- Female power contact, 16 A, for 500 matings.
- Datum: the shoulder that rests in a plastic insert; z toward the mate, in mm.
- Ahead of the shoulder: a 4.8 bore, narrowing to 4.5, free to z 11.4.
- Behind it: a 6.5 square cell; a retainer stops the contact at z −10.2.
- Mate: a round pin of 2.5 with a rounded nose. Its tip comes to z 5.0, or z 4.4 at the most, and 5 to 8 of it must be gripped.
- Wire: 0.75 to 2.5 mm², stripped 7, entering from the back. An M3 screw from the side at z −6 presses it through a 0.3 leaf, at 0.5 N m.
- Up to 100 °C around it.
- Needed: 600,000 a year.

The grip has to come from the contact itself, so it is turned from phosphor bronze, which springs, and silver plated.

The front is 3.6 mm across and 11.2 mm long, so the pin enters by 6.2 mm. Two crossed slits, 0.5 mm wide and 9 mm long, part it into four leaves. The mouth is reamed to 2.4 mm for a 2.5 mm pin, so each leaf is sprung out by 0.05 mm. Behind a 2 mm band the bore is relieved to 2.6 mm; the leaves then press with their tips, where they are most supple. Contact force and resistance are to be tested.

A 4.6 mm collar centres the socket in its bore. The back is 6 mm across and 10 mm long. Its 3.2 mm wire pocket lies 0.75 mm off centre, away from the screw, which leaves 2.15 mm of wall for the M3 thread; on centre there would be 1.4 mm.

The part in FreeCAD (millimetres):

```python
"""Socket."""

from math import radians, tan
import FreeCAD as App
import Part
from FreeCAD import Vector

M3 = 3
DECK_T = 2
TERMINAL_D = 6
TERMINAL_L = 10
COLLAR_D = 4.6
WIRE_D, WIRE_DEPTH, WIRE_OFFSET, CLAMP_Z = 3.2, 7.5, 0.75, -6  # pocket for 0.75 to 2.5 mm2, wider than the screw
SOCKET_D, SOCKET_L, SOCKET_BORE, SOCKET_LEAD, SLIT_W, SLIT_L = 3.6, 11.2, 2.4, 0.3, 0.5, 9  # the pin spreads the four leaves
BAND_L, THROAT_D, THROAT_L = 2, 2.6, 5


def turned(*corners):
    """A solid of revolution about z through corners (r, z)."""
    points = [Vector(x, 0, z) for x, z in corners]
    face = Part.Face(Part.makePolygon(points + points[:1]))
    return face.revolve(Vector(0, 0, 0), Vector(0, 0, 1), 360)


def drilled(d, depth, point=118):
    """A drilled hole from z = 0 down, with the drill's point."""
    return turned((0, 0), (0, -depth - d / 2 / tan(radians(point / 2))), (d / 2, -depth), (d / 2, 0))


def contact(*nose):
    """A turned contact with its screw terminal; the wire pocket lies off centre to leave more thread."""
    r = TERMINAL_D / 2
    body = turned((0, -TERMINAL_L), (r, -TERMINAL_L), (r, 0), *nose)
    wire = drilled(WIRE_D, WIRE_DEPTH).rotated(Vector(0, 0, 0), Vector(1, 0, 0), 180)
    body = body.cut(wire.translated(Vector(0, -WIRE_OFFSET, -TERMINAL_L)))
    screw = Part.makeCylinder(M3 / 2, TERMINAL_D, Vector(0, -WIRE_OFFSET, CLAMP_Z), Vector(0, 1, 0))
    return body.cut(screw)


r, floor = SOCKET_BORE / 2, SOCKET_L - SLIT_L
socket = contact((COLLAR_D / 2, 0), (COLLAR_D / 2, DECK_T), (SOCKET_D / 2, DECK_T), (SOCKET_D / 2, SOCKET_L),
                 (r + SOCKET_LEAD, SOCKET_L), (r, SOCKET_L - SOCKET_LEAD), (0, SOCKET_L - SOCKET_LEAD))
socket = socket.cut(drilled(SOCKET_BORE, SLIT_L).translated(Vector(0, 0, SOCKET_L)))
socket = socket.cut(Part.makeCylinder(THROAT_D / 2, THROAT_L, Vector(0, 0, SOCKET_L - BAND_L - THROAT_L)))
socket = socket.cut(Part.makeBox(TERMINAL_D, SLIT_W, SLIT_L, Vector(-TERMINAL_D / 2, -SLIT_W / 2, floor)))
socket = socket.cut(Part.makeBox(SLIT_W, TERMINAL_D, SLIT_L, Vector(-SLIT_W / 2, -TERMINAL_D / 2, floor)))

result = socket.removeSplitter()
Part.show(result)
```
